Between its two wheels a flipper's belt needs support, or a step's edge would push it in. One design should serve the upper and the lower run.

Take the point midway between the axles as datum. The wheels are 227.5 mm apart and 144.6 mm across, with studs 2.6 mm higher. A blow can push the tip wheel 1 mm toward the other. The belt's steel band is 38 mm wide and slides past with its inner face 72.3 mm from the midline. The side plates are 44 mm apart inside. Two round posts, 10 mm across, join them at ±37.7 mm along and 51 mm out; the part hangs on these. A spring strut on the midline takes up 11 mm to each side.

Worst case is the robot's full 490 N on one edge across the belt. Fine grit may get in, and nobody will oil it. We need 96 a year.

A steel band sliding dry asks for a slippery plastic, so the rail is acetal, milled from the solid. Its face is 43 mm wide, which carries the whole band and leaves 0.5 mm to each side plate. It is set 0.2 mm under the band. Its play on the posts lets the lower rail sink by as much, so that one may rest on its run with its own small weight; otherwise the belt touches a rail only when something pushes.

The section is a channel, with a 5 mm face on two 3 mm sides. The ends of the face set its thickness. If a 3 mm face spreads the 490 N along 30 mm of its length, it bends across its 37 mm span with about 50 MPa, below acetal's 60 or so. That holds only away from the ends. A step's edge also crosses each end of the face, which can spread the load one way only, along some 15 mm; there a 3 mm face would bend with about 100 MPa, which is too much. At 5 mm the ends bend with about 36 MPa, and the rest of the face with about 18.

The face is 143 mm long. Its ends slope back to a 95 mm foot and so pass the studs with about 2 mm to spare, or a good 1 mm when the tip wheel is pushed in. The 10.4 mm holes slip over the posts without screws. The shape is symmetrical, so the same rail turned over carries the other run.

CAD program (FreeCAD, mm):

```python
"""Flipper rail."""

import math
import FreeCAD as App
import Part
from FreeCAD import Vector

WHEELBASE = 330
STUDS = 22
WHEEL_D = 144.6
BAND_T = 0.2
WRAP = math.pi * (WHEEL_D + BAND_T)
STUD_PITCH = WRAP / STUDS  # of the band's holes too, so that all studs in the wrap share the pull
FLIPPER_L = 11 * STUD_PITCH
SPACER_D = 10
SPACER_IN, SPACER_UP = 76, {WHEELBASE: 54, FLIPPER_L: 51}  # from an axle, along and across the crawler
RAIL_W, RAIL_WALL, RAIL_IN, RAIL_FOOT, RAIL_PLAY = 43, 3, 42, 8, 0.2
RAIL_FACE = 5  # thicker than the sides, for a step's edge that crosses an end of the face


def circles(points, d):
    return [Part.makeCylinder(d / 2, RAIL_W + 2, Vector(x, y, -RAIL_W / 2 - 1)) for x, y in points]


def spacers(length):
    return [(x, y) for y in (SPACER_UP[length], -SPACER_UP[length]) for x in (SPACER_IN, length - SPACER_IN)]


def channel(outline, holes, floor):
    """A rail carries a straight run over the band's whole width."""
    points = [Vector(x, y, -RAIL_W / 2) for x, y in outline]
    part = Part.Face(Part.makePolygon(points + points[:1])).extrude(Vector(0, 0, RAIL_W))
    part = part.makeFillet(2, [e for e in part.Edges if e.BoundBox.ZLength > RAIL_W / 2])
    inner_w = RAIL_W - 2 * RAIL_WALL
    inside = Part.makeBox(WHEELBASE, floor, inner_w, Vector(-WHEELBASE / 2, 0, -inner_w / 2))
    part = part.cut(inside)
    for hole in holes:
        part = part.cut(hole)
    return part


def rail_seats(length):
    return [(x - length / 2, y) for x, y in spacers(length)[:2]]


length = FLIPPER_L

top, half = WHEEL_D / 2 - RAIL_PLAY, length / 2
side = [(half - SPACER_IN + 10, SPACER_UP[length] - RAIL_FOOT), (half - RAIL_IN, top - 6), (half - RAIL_IN, top)]
outline = side + [(-x, y) for x, y in side[::-1]]

result = channel(outline, circles(rail_seats(length), SPACER_D + 0.4), top - RAIL_FACE)
Part.show(result)
```
